The user turns this knob to tilt a saw table from 0 to 45 degrees. It drives a 6 mm thick toothed plate that swings with the table: module 1.5, teeth pointing outwards on a 72 mm pitch radius. The knob's axis lies 81 mm from the plate's pivot, in a window whose outer edge is at 92.2 mm. An M6 × 50 stud on a clamping lever runs through the knob into a tapped iron wall behind the plate, with a 2 mm washer, 22 mm across, under the lever. The wall is 9.8 mm thick there and tapped right through, with free room behind. It needs at least 9 mm of thread in the iron. Tightening the lever presses with about 1,900 N, and the knob must pass that force to the plate so that it is pinched against the wall. Hands are dusty. 20,000 a year.

The distance left for the pinion is 81 − 72 = 9 mm, so it has 12 teeth. One full turn of the knob then tilts the table 45°, which is fine enough to set by hand.

Knob, pinion and clamping foot are one moulding in PA6-GF30, which is stiff enough for the clamp force and wears well as a gear. The pinion is 5.5 mm long, 0.5 mm short of the plate, so it never touches the wall. Above it a foot about 28 mm across overlaps both edges of the window and presses on the plate.

The lever's force runs down an inner tube round the stud: 1,900 N on about 67 mm² is 28 MPa. A ring-shaped core from the top keeps the walls even. The grip is 48 mm across with 20 shallow flutes, hollow underneath. At 31 mm tall the knob lets the stud reach 50 − 2 − 31 − 6 = 11 mm past the plate. The wall is 9.8 mm thick, so the stud has 9.8 mm of thread in the iron, over the 9 mm needed, and its end stands out 1.2 mm behind.

The part in CadQuery (millimetres):

```python
"""Tilt knob."""

from math import acos, cos, degrees, radians, sin, tan
import cadquery as cq

MODULE = 1.5
PINION_TEETH = 12
QUADRANT_T = 6


def polar(r, angle):
    return r * cos(radians(angle)), r * sin(radians(angle))


def disc(d, start, end, draft):
    """A round pad, d across at start; it narrows on the way to end."""
    height = abs(end - start)
    return cq.Workplane(
        obj=cq.Solid.makeCone(
            d / 2,
            d / 2 - height * tan(radians(draft)),
            height,
            cq.Vector(0, 0, start),
            cq.Vector(0, 0, end - start),
        )
    )


def fluted(d, count, flute, depth, start, end, draft):
    cutter = disc(flute, start, end, -draft).val()
    flutes = (
        cq.Workplane("XY")
        .polarArray((d + flute) / 2 - depth, 0, 360, count)
        .eachpoint(lambda loc: cutter.moved(loc))
    )
    return disc(d, start, end, draft).cut(flutes)


def pinion():
    """The points of the pinion's outline."""
    pitch_r = MODULE * PINION_TEETH / 2
    base_r, involute = pitch_r * cos(radians(20)), lambda a: degrees(tan(a) - a)
    half = lambda r: 90 / PINION_TEETH - 0.4 + involute(radians(20)) - involute(acos(base_r / r))
    flank = [
        (pitch_r - 1.25 * MODULE, half(base_r) - 1),
        *[(r, half(r)) for r in (base_r, pitch_r + 0.2, pitch_r + 0.9, pitch_r + MODULE)],
    ]
    return [
        polar(r, 90 + 360 / PINION_TEETH * k + way * a)
        for k in range(PINION_TEETH)
        for way in (-1, 1)
        for r, a in flank[::-way]
    ]


KNOB_L = 31


def make_tilt_knob():
    """Its foot bears on the toothed plate at z = 0."""
    groove = (
        cq.Workplane("XZ")
        .polyline([(5.6, KNOB_L), (6.1, 3), (10.4, 3), (10.8, KNOB_L)])
        .close()
        .revolve(360, (0, 0, 0), (0, 1, 0))
    )
    return (
        fluted(48, 20, 6, 0.8, KNOB_L - 14, KNOB_L, 1)
        .cut(disc(41.5, KNOB_L - 14, KNOB_L - 3, 1))
        .union(disc(28.6, KNOB_L - 2, 0, 0.7))
        .union(cq.Workplane("XY").polyline(pinion()).close().extrude(0.5 - QUADRANT_T))
        .cut(groove)
        .cut(disc(7, -QUADRANT_T, KNOB_L, 0.55))
    )


result = make_tilt_knob()
```
